- Output shaft of a teaching differential. It joins a bevel gear inside the carrier to a pointer outside, and students turn it or hold it.
- Places count outward from the differential's middle.
- Gear: 13.5 to 34 mm, bore 6. At 29.5 mm an M4 grub screw holds it, with a second M4 screw a quarter turn round.
- Bearing sleeve: 34.05 to 79 mm, bore 6. The shaft turns in it with about 0.06 mm of play.
- A DIN 6799 size 5 clip, 0.7 mm thick, bears on the sleeve's outer end and stops the shaft moving inward; total end float 0.1 mm.
- Pointer: 83.5 to 97 mm, bore 6, with an M3 cross screw at 88.5 mm, set 40° round from the grub screw.
- The board below ends at 127 mm; the shaft must not pass it.
- Loads: 2.8 N m of twist; 100 N sideways at the outer end.
- 200 a year, handled daily.

The pointer's cross hole decides the material. A 3 mm hole through a 5.94 mm shaft leaves a section modulus of about 5.9 mm³. The shaft ends at 112 mm, so 100 N there acts 23.5 mm from the hole: 2,350 / 5.9 = 400 MPa. Free-cutting bar would be close to yielding, so I use tempered 42CrMo4, nickel-plated against fingerprints.

It starts as bright bar and is ground to 5.94 mm. All the play comes off the shaft, so every bore can be a plain 6 mm reamed hole.

A flat 0.5 mm deep and 6 mm long takes the grub screw and keeps its burr below the running surface. The clip's groove is 5 mm across and 0.75 mm wide, and begins 0.05 mm beyond the sleeve. There 100 N gives 3,300 / 12.3 = 270 MPa, less than at the hole. The M3 thread is cut in the steel shaft, so the pointer needs only a plain hole.

The part in CadQuery (millimetres):

```python
"""Left half shaft. z = 0 is its inner end, 13.5 mm out from the differential's middle, and z points outward."""

from math import atan2, cos, hypot, sin
import cadquery as cq

PLAY = 0.06  # off a thin shaft that runs in a reamed bore
FLOAT = 0.1  # end float
FLAT, FLAT_W = 0.5, 6  # depth and length of the flats under clamp screws
EDGE = 0.4
M3 = 3
SLEEVE_D = 12
SHAFT_D = 6
LEFT_SLEEVE_END = 79
LEFT_SHAFT_END = 112
LEFT_POINTER_AT = 83.5
SHAFT_HOLE_TURN = -40  # of a half shaft's cross hole from its flat
CLIP_BORE = 5
CLIP_D = 11
CLIP_GROOVE = 0.75
POINTER_SCREW_AT = 5
SIDE_TEETH, PLANET_TEETH, DIFF_MODULE, DIFF_FACE = 16, 12, 2.75, 9
SIDE_SCREW_AT = 29.5

# The shaft starts at the dish in the side gear's toe
cone = atan2(SIDE_TEETH, PLANET_TEETH)
heel = DIFF_MODULE * hypot(SIDE_TEETH, PLANET_TEETH) / 2
toe = heel - DIFF_FACE
SHAFT_AT = toe * cos(cone) + 1.6 * DIFF_MODULE * toe / heel * sin(cone)

LEFT_SHAFT_L = LEFT_SHAFT_END - SHAFT_AT
SHAFT_FLAT = (SIDE_SCREW_AT - SHAFT_AT, (SHAFT_D - PLAY) / 2 - FLAT)
LEFT_GROOVE = LEFT_SLEEVE_END + FLOAT / 2 - SHAFT_AT
LEFT_SHAFT_HOLE = LEFT_POINTER_AT + POINTER_SCREW_AT - SHAFT_AT

shaft = (
    cq.Workplane("XY")
    .circle((SHAFT_D - PLAY) / 2)
    .extrude(LEFT_SHAFT_L)
    .faces("<Z or >Z")
    .edges()
    .chamfer(EDGE)
)

flat = (
    cq.Workplane("YZ", origin=(SHAFT_FLAT[1], 0, SHAFT_FLAT[0]))
    .rect(SLEEVE_D, FLAT_W)
    .extrude(SLEEVE_D)
)

groove = (
    cq.Workplane("XY", origin=(0, 0, LEFT_GROOVE))
    .circle(CLIP_D / 2)
    .circle(CLIP_BORE / 2)
    .extrude(CLIP_GROOVE)
)

cross_hole = (
    cq.Workplane("YZ", origin=(0, 0, LEFT_SHAFT_HOLE))
    .circle(M3 / 2)
    .extrude(SHAFT_D, both=True)
    .rotate((0, 0, 0), (0, 0, 1), SHAFT_HOLE_TURN)
)

result = shaft.cut(flat).cut(groove).cut(cross_hole)
```
